The back of a rack power shelf is an opening 442 wide and 41.6 high between a 1 mm steel floor and cover; x runs from its middle as seen from the front, z from the floor. Two rectifiers blow 14 l/s at it between x −219 and −1 and need 30 cm² of free area, with no hole over 5 mm. A mains terminal 38 × 24, centred at x 25, z 20.2, must be wired from outside, and a 30 mm hexagon nut must pass there too. A 60 × 39 plate with the cable gland then closes that window from outside, on two M3 screws at x −0.5 and 50.5, z 20.8. Two M16 fuse holders sit at x 66 and 89, z 20.8, and a signal terminal 63 × 24 comes through at x 176, z 6.6 to 30.6. The panel must be earthed within 0.1 Ω. Yearly need: 3,000.

This panel's main task is to let air out. I use hexagonal holes 4.3 across flats, 4.97 across corners, at 5.5 pitch. That leaves 1.2 mm webs, wide enough to punch in 1 mm sheet, and 61% open area. Twenty zigzag columns of eleven behind the rectifiers give 220 × 16.0 mm² = 35 cm². Four more columns stand at x 105 to 138.

The sheet is galvanised steel, turret-punched and powder-coated. Its top and bottom edges fold forwards into 13 mm flanges, which stiffen the perforated field and take screws from floor and cover. One millimetre holds too little thread, so collars 1.1 high are formed and tapped M3, for 2.1 mm in all.

The mains window is 41 × 31, which clears the terminal and lets the 30 mm nut through. The fuse holes are 16.2 and the signal opening 64 × 25. A 4 mm hole at x −13 takes an earthing stud, clear of the vents. Powder insulates, so a land of 14 mm diameter round this hole is masked on the inner face and left as bare zinc.

CAD program (CadQuery, mm):

```python
"""Rear panel. Here z starts at the floor's underside, 1 mm below the brief's datum, and y at the shelf's front."""

import cadquery as cq

T = 1  # sheet, and inside bend radius
WIDTH, DEPTH, HEIGHT = 444, 350, 43.6
SIDE, MID, ROOF = WIDTH / 2, HEIGHT / 2, HEIGHT - T
COLLAR = 1.1  # height of a collar tapped M3
DECK = 6
FLANGE, REAR_SCREW_Y = 13, DEPTH - 7.5
REAR_FOOT_X, REAR_COVER_X, REAR_LID_X = [-205, -70, 70, 205], [-205, -110, -14, 111, 205], [6, 91]
VENT_AF, VENT_PITCH, VENT_ROWS, VENT_FIELDS = 4.3, 5.5, 11, [(-210, 20), (105, 4)]  # left end, columns
MAINS_X = 25
INLET_PLATE = (60, 39)
INLET_WINDOW = (41, 31)
FUSE_X = [66, 89]
FUSE_D = 16
BOND_X = -13
BOARD_T = 1.6
TERMINAL_X = 176
TERMINAL_PITCH = 3.81
TERMINAL_POLES = 16
TERMINAL_H = 24
TERMINAL_W = TERMINAL_PITCH * TERMINAL_POLES + 2
INLET_SCREW_X = [MAINS_X + s * (INLET_PLATE[0] / 2 - 4.5) for s in (-1, 1)]

VENTS = [(x + VENT_PITCH * 3 ** 0.5 * (i + j % 2 / 2), MID + VENT_PITCH / 2 * (j - VENT_ROWS // 2))
         for x, columns in VENT_FIELDS for i in range(columns) for j in range(VENT_ROWS)]


def bent(length, depth, height, z, r):
    """Block with its two rear edges rounded, from the front of the flanges."""
    return (
        cq.Workplane("XY", origin=(0, DEPTH - FLANGE, z))
        .box(length, depth, height, centered=(True, False, False))
        .edges("|X and >Y")
        .fillet(r)
    )


def collars(body, face, xs):
    """Tapped collars on the inner face of a sheet."""
    points = [(x, 0) for x in xs]
    bosses = face.pushPoints(points).circle((3 + T) / 2).extrude(COLLAR)
    bores = face.workplane(offset=-T).pushPoints(points).circle(3 / 2).extrude(COLLAR + T)
    return body.union(bosses).cut(bores)


def rear():
    """The outer face of the panel, looking inwards."""
    return cq.Workplane("XZ", origin=(0, DEPTH, 0))


length = 2 * (SIDE - 2 * T)
panel = bent(length, FLANGE, ROOF - T, T, 2 * T).cut(bent(length, FLANGE - T, ROOF - 3 * T, 2 * T, T))

floor = cq.Workplane("XY", origin=(0, REAR_SCREW_Y, 2 * T))
ceiling = cq.Workplane(cq.Plane(origin=(0, REAR_SCREW_Y, ROOF - T), xDir=(1, 0, 0), normal=(0, 0, -1)))
back = cq.Workplane("XZ", origin=(0, DEPTH - T, MID))
panel = collars(panel, floor, REAR_FOOT_X)
panel = collars(panel, ceiling, REAR_COVER_X + REAR_LID_X)
panel = collars(panel, back, INLET_SCREW_X)

panel = (
    panel
    .cut(rear().pushPoints([(x, MID) for x in FUSE_X]).circle((FUSE_D + 0.2) / 2).extrude(T))
    .cut(rear().center(BOND_X, MID).circle(4 / 2).extrude(T))
    .cut(rear().center(MAINS_X, MID).rect(*INLET_WINDOW).extrude(T))
    .cut(
        rear()
        .center(TERMINAL_X, DECK + BOARD_T + TERMINAL_H / 2)
        .rect(TERMINAL_W + 1, TERMINAL_H + 1)
        .extrude(T)
    )
)

cells = rear().pushPoints(VENTS).polygon(6, 2 * VENT_AF / 3 ** 0.5).extrude(T)
result = panel.cut(cells, clean=False)
```
